Behind a robot's face, two micro servos move the corners of its mouth. Design what holds them. The datum is the midpoint between their shafts; mm across / up.
- Shafts at ±31.5/0, pointing forward. Cases 22.5 high × 12 wide, centred 5.25 up. M2 lug holes 28 apart, vertically.
- Each lead, three cores of 1.2 mm side by side, leaves the lower end of its case near the back.
- The servos go in and come out from the front.
- Three standoffs end in a plane behind the lugs, 3 mm from them: M3 at ±20/42 and 0/24.
- Jaw arms move below, up to 24 under the datum.
- Each servo may stall at 0.11 N·m.
- Five a year.

There are exactly 3 mm between the lugs and the standoffs, so the part is a flat plate of 3 mm acrylic, cut by laser.

Each servo drops foot first into a 23 × 12.5 mm window and rests with its lugs on the front. Its lead sticks out at the lower end and would catch, so a notch 4.2 mm wide and 1.2 mm deep lets it through. That notch would leave only 0.2 mm of plastic before the lower screw hole. The hole is therefore opened into it by a 2.2 mm slot.

A stall loads the two screws with 110 / 28 = 3.9 N each, which is little for this sheet.

The outline is 86 mm wide, with 5.25 mm of rim beside each window. It ends 13 mm below the shafts, 11 mm above the jaw arms, and tapers toward the upper standoffs. Three 3.3 mm holes take the M3 screws.

CAD program (OpenSCAD, mm):

```openscad
// Mouth plate, seen from the front: x is across, y is up, and the brief's datum lies at (0, 131). The back is at z = 0.

$fn = 96;

THIN = 3;
M2_HOLE = 2.2;
M3_HOLE = 3.3;
SERVO_MID = 5.25;  // from the shaft to the middle of the case
SERVO_WINDOW = [23, 12.5];
SERVO_HOLES = 28;
LEAD_WAY = [1.2, 4.2];
LIP_X = 31.5;
LIP_Z = 131;
MOUTH_PLATE_EDGE = [[43, LIP_Z - 13, 3], [43, LIP_Z + 28, 6], [26, LIP_Z + 49, 6]];
MOUTH_STANDOFFS = [[-20, 173], [20, 173], [0, 155]];
SIDES = [-1, 1];

// The corners of a right half, from the bottom up, followed by those of the left half.
function symmetric(half) = concat(
    half,
    [for (i = [len(half) - 1 : -1 : 0]) [-half[i].x, half[i].y, half[i].z]]
);

function xy(p) = [p.x, p.y];
function unit(v) = v / norm(v);

// The centre of the arc with radius r that rounds corner b between a and c.
function arc_centre(a, b, c, r) =
    let (u = unit(a - b), v = unit(c - b))
    b + unit(u + v) * r / sin(acos(u * v) / 2);

// A convex figure through corners [x, y, radius].
module outline(corners) {
    n = len(corners);
    hull()
        for (i = [0 : n - 1])
            translate(arc_centre(xy(corners[(i + n - 1) % n]), xy(corners[i]),
                                 xy(corners[(i + 1) % n]), corners[i].z))
                circle(r = corners[i].z);
}

module rounded_rectangle(size, r) {
    offset(r = r)
        square([size.x - 2 * r, size.y - 2 * r], center = true);
}

// Window and screw holes for a 9 g micro servo, about its shaft; it goes in foot first and needs a notch for its lead.
module servo_seat() {
    notch = SERVO_WINDOW.x / 2 + LEAD_WAY.x;
    translate([SERVO_MID, 0]) {
        rounded_rectangle(SERVO_WINDOW, 0.5);
        for (s = SIDES)
            translate([s * SERVO_HOLES / 2, 0])
                circle(d = M2_HOLE);
        translate([-notch, -LEAD_WAY.y / 2])
            square([notch, LEAD_WAY.y]);
        translate([-SERVO_HOLES / 2, -M2_HOLE / 2])
            square([SERVO_HOLES / 2, M2_HOLE]);
    }
}

linear_extrude(height = THIN)
    difference() {
        outline(symmetric(MOUTH_PLATE_EDGE));
        for (s = SIDES)
            translate([s * LIP_X, LIP_Z])
                rotate(90)
                    servo_seat();
        for (spot = MOUTH_STANDOFFS)
            translate(spot)
                circle(d = M3_HOLE);
    }
```
